Each of a stacker's two legs ends in a pair of small load wheels on a rocker. This part joins the rocker to the leg. The datum is the floor under the rocker's pin, with y toward the leg's tip.
1. The leg is a steel box section, 100 wide and 80 high, with corners of 16 mm. Its underside is 45 above the floor, and it ends at y = -130.
2. The rocker turns on a 20 mm pin, 51 above the floor. It is 98 wide and tilts 4 degrees each way.
3. The wheels are 102 in diameter, at y = ±68.
4. A pallet passes 87 from the leg's middle.
5. Worst load on the pin: 12 kN upward.
6. Ground clearance: 20 or more.
7. Mopped floors, grit and knocks from pallets.

Yearly need: 240.

The wheels must sit in line with the leg, so the shoe is a channel turned upside down: a roof with a cheek on each side. I bend it from 10 mm S235 with an inside radius of 16, so that it nests on the leg's own corners. It overlaps the leg by 100 mm for the welds. At the back the cheeks end 61 above the floor, on the flat of the leg's side.

The cheeks stand 100 apart, 1 mm clear of the rocker on each side. The roof's underside is at 125, which leaves a tilted wheel about 18. Outside, the shoe is 60 from the leg's middle, clear of the pallet.

The cheeks reach down to 24 around the pin. At the leg's end the moment is 12 kN x 130 mm, and the section there sees about 29 N/mm². The pin presses on two cheeks of 20 x 10 with 30. Both pin holes are reamed in line after welding, because welding would pull them out of line.

The model, in build123d:

```python
"""Leg shoe. A channel over the leg's end that holds the rocker; its origin is on the floor under the pin."""

import math
from build123d import *

FLOOR_TOP = 45
OUTRIGGER_TOP = 135
LEG_W = 100
LEG_R = 16
LEG_END = 1660
SHOE_T, SHOE_LOW, SHOE_BACK, SHOE_NOSE = 10, 24, 230, 140  # thickness; height above the floor; back and nose from the rocker pin
LOAD_AXLE_Y = 1790
LOAD_WHEEL_D = 102
AXLE_D = 20
X, Y, Z = Vector(1, 0, 0), Vector(0, 1, 0), Vector(0, 0, 1)
ON_Z = (Align.CENTER, Align.CENTER, Align.MIN)
CLEAR = {3: 3.4, 4: 4.5, 5: 5.5, 6: 6.6, 8: 9, 10: 11, 12: 13.5, 16: 17.5}  # ISO 273, medium
DEBURR = 0.3  # cut edges that a hand meets are broken so far, on both faces of the sheet


def tan(angle):
    return math.tan(math.radians(angle))


def facing(at, way, x_dir=None):
    """A place whose z points along way."""
    return Plane(origin=at, z_dir=way, x_dir=x_dir or (Y if abs(Vector(way).X) > 0.7 else X - Vector(way) * Vector(way).X)).location


def outline(points, radii=0):
    """A polygon with one corner radius, or one for each corner."""
    radii = radii if isinstance(radii, list) else [radii] * len(points)
    with BuildSketch() as shape:
        Polygon(*points, align=None)
        for point, r in zip(points, radii):
            if r:
                fillet(shape.vertices().sort_by_distance((*point, 0))[0], r)
    return shape.sketch


def beside(points, gap):
    """The line that runs gap to the left of an open polyline."""
    ways = [(Vector(b) - Vector(a)).normalized() for a, b in zip(points, points[1:])]
    lefts = [Z.cross(way) for way in (ways[0], *ways, ways[-1])]
    moved = [Vector(p) + (a + b) * (gap / (1 + a.dot(b))) for p, a, b in zip(points, lefts, lefts[1:])]
    return [(p.X, p.Y) for p in moved]


def bent(points, t, radii):
    """Section of sheet t thick that lies to the left of the points, bent to these inside radii."""
    radii = radii if isinstance(radii, list) else [radii] * (len(points) - 2)
    left = [(Vector(b) - Vector(a)).cross(Vector(c) - Vector(b)).Z > 0 for a, b, c in zip(points, points[1:], points[2:])]
    near = [0, *[r + t * turn for r, turn in zip(radii, left)], 0]
    far = [0, *[r + t * (not turn) for r, turn in zip(radii, left)], 0]
    return outline([*points, *beside(points, t)[::-1]], near + far[::-1])


def break_edges(sheet, t, size, sunk=Vector()):
    """Chamfers the outline and the cut-outs on both faces of a sheet t thick; screw holes only on a face that looks along sunk. Size 0 leaves it as cut."""
    if size:
        skins = [face for face in sheet.faces() if 2 * face.area > t * sum(edge.length for edge in face.edges())]
        rims = [edge for face in skins for wire in face.wires() if wire.length > math.pi * CLEAR[16] + 1 or face.normal_at().dot(sunk) > 0.99 for edge in wire.edges()]
        chamfer([edge for edge in rims if rims.count(edge) == 1], size)


def drill(d, depth, places, point=False):
    """Holes that enter at these places, against their z; a blind one ends in the drill's point."""
    with Locations(*places):
        Cylinder(d / 2, depth, align=(Align.CENTER, Align.CENTER, Align.MAX), mode=Mode.SUBTRACT)
        if point:
            with Locations(Location((0, 0, -depth), (180, 0, 0))):
                Cone(d / 2, 0, d / 2 / tan(59), align=ON_Z, mode=Mode.SUBTRACT)


deburr = DEBURR

half = LEG_W / 2 + SHOE_T
with BuildPart() as shoe:
    section = bent([(half, SHOE_LOW), (half, OUTRIGGER_TOP), (-half, OUTRIGGER_TOP), (-half, SHOE_LOW)], SHOE_T, LEG_R)
    extrude(Plane.XZ * section, SHOE_BACK, both=True)
    side = [(-SHOE_BACK, FLOOR_TOP + LEG_R), (LEG_END - LOAD_AXLE_Y, SHOE_LOW), (SHOE_NOSE - 50, SHOE_LOW), (SHOE_NOSE, FLOOR_TOP + LEG_R),
            (SHOE_NOSE, OUTRIGGER_TOP), (-SHOE_BACK, OUTRIGGER_TOP)]
    extrude(Plane.YZ * outline(side, [10, 20, 20, 20, 0, 0]), half, both=True, mode=Mode.INTERSECT)
    break_edges(shoe, SHOE_T, deburr)
    drill(AXLE_D, 2 * half, [facing((half, 0, LOAD_WHEEL_D / 2), X)])

result = shoe.part
```
